The shaft carries one robot arm and takes its torque, up to 1.65 N m in both directions, from a belt pulley. Positions run along the shaft from the arm's middle plane.

- Arm hub, plastic, from −16.5 to 5.5: a D-shaped bore of 8 mm, its flat 2.5 mm from the axis. From 3.9 to 5.5 the bore's mouth is round, and widens to 9 mm. Two M3 screws enter square to the flat, at −11.5 and −0.5, and must pull the shaft onto it.
- Two 608 bearings, bore 8 mm, at 7 to 14 and 25.8 to 32.8. The inner rings are 12.5 mm across.
- Loose spacers between the bearings, and from the second one to the pulley.
- Pulley, bore 8 mm, from 36.5 to 56.5, with two M3 set screws at 54, a quarter turn apart.

A technician must be able to draw arm and shaft out of the bearings by hand. The robot works indoors; 450 shafts a year.

The hub must never work loose, yet the rest has to slide. So the shaft has two diameters on either side of a collar. It is turned from 303 stainless, which cuts cleanly and needs no coating on the bearing seats.

The hub's end is 8.03 mm, tapped into the 8 mm bore. A flat 2.5 mm from the axis matches the bore's, and two M3 threads across the shaft let the screws draw flat onto flat. From the first bearing outward it measures 7.99 mm and slides by hand.

The collar, 11 mm across and 1.5 mm wide, fills the gap between hub and bearing. It touches only the 12.5 mm inner ring. Both bearing seats and the collar are turned in one chucking, so they run true to each other.

A second and a third flat, 3.3 mm from the axis and a quarter turn apart, run from 50.5 mm to the end and receive the pulley's two set screws. A screw that bears on the round raises a burr, and with only 0.01 mm of play the shaft then jams in the bearings instead of sliding out by hand. The flats lie 0.7 mm below the round, so a burr on them stays clear of the bearings' bores.

CAD program (CadQuery, mm):

```python
"""Shoulder shaft."""

import math
import cadquery as cq

LEAD_IN = 0.5
BELT_W = 12
PULLEY_TRACK = BELT_W + 1
PULLEY_FLANGE = 1
PULLEY_GAP = 0.5
MOTOR_FACE_X = 33
BRACKET_X = 7
STEEL_T = 3
SEAM_X = MOTOR_FACE_X + STEEL_T
SHAFT_D, SHAFT_PLAY = 8, 0.01  # it slides through the bearings by hand
HUB_FLAT, PULLEY_FLAT = 2.5, 3.3
COLLAR_D, CENTRE_DEPTH = 11, 1.8
SHAFT_START_X, SHAFT_END_X = -17.5, 56
BELT_X = SEAM_X + PULLEY_GAP + PULLEY_FLANGE + PULLEY_TRACK / 2
TUBE_W = 11
HUB_X1 = TUBE_W / 2
HUB_SCREW_XS = (-11.5, -0.5)
HUB_PRESS = 0.03  # the shaft is tapped into the hub's D-shaped bore, which has no play


def shaft_profile():
    """(radius, z) points, listed from the hub's end to the pulley's; z = 0 is the arm's middle plane."""
    hub, seat, collar = (SHAFT_D + HUB_PRESS) / 2, (SHAFT_D - SHAFT_PLAY) / 2, COLLAR_D / 2
    return [(hub - 1, SHAFT_START_X), (hub, SHAFT_START_X + 1), (hub, HUB_X1), (collar, HUB_X1), (collar, BRACKET_X),
            (seat, BRACKET_X), (seat, SHAFT_END_X - LEAD_IN), (seat - LEAD_IN, SHAFT_END_X)]


# (start, end, distance from the axis, turn about it); each of the pulley's set screws has its own flat, so that no burr stands above the round
SHAFT_FLATS = [(SHAFT_START_X, HUB_X1 - 1, HUB_FLAT, 0), *((BELT_X + PULLEY_TRACK / 2, SHAFT_END_X, PULLEY_FLAT, turn) for turn in (0, 90))]

shaft = (
    cq.Workplane("XZ")
    .polyline([(0, SHAFT_START_X), *shaft_profile(), (CENTRE_DEPTH * math.tan(math.radians(30)), SHAFT_END_X), (0, SHAFT_END_X - CENTRE_DEPTH)])
    .close()
    .revolve(360, (0, 0, 0), (0, 1, 0))
)
for start, end, flat, turn in SHAFT_FLATS:
    shaft = shaft.cut(
        cq.Workplane("XY", origin=(0, 0, start))
        .center(0, -(SHAFT_D + flat) / 2)
        .rect(2 * SHAFT_D, SHAFT_D - flat)
        .extrude(end - start)
        .rotate((0, 0, 0), (0, 0, 1), turn)
    )
shaft = shaft.cut(
    cq.Workplane("XZ")
    .workplane(offset=-(SHAFT_D + 1) / 2)
    .pushPoints([(0, x) for x in HUB_SCREW_XS])
    .circle(1.5)
    .extrude(SHAFT_D + 1)
)

result = shaft
```
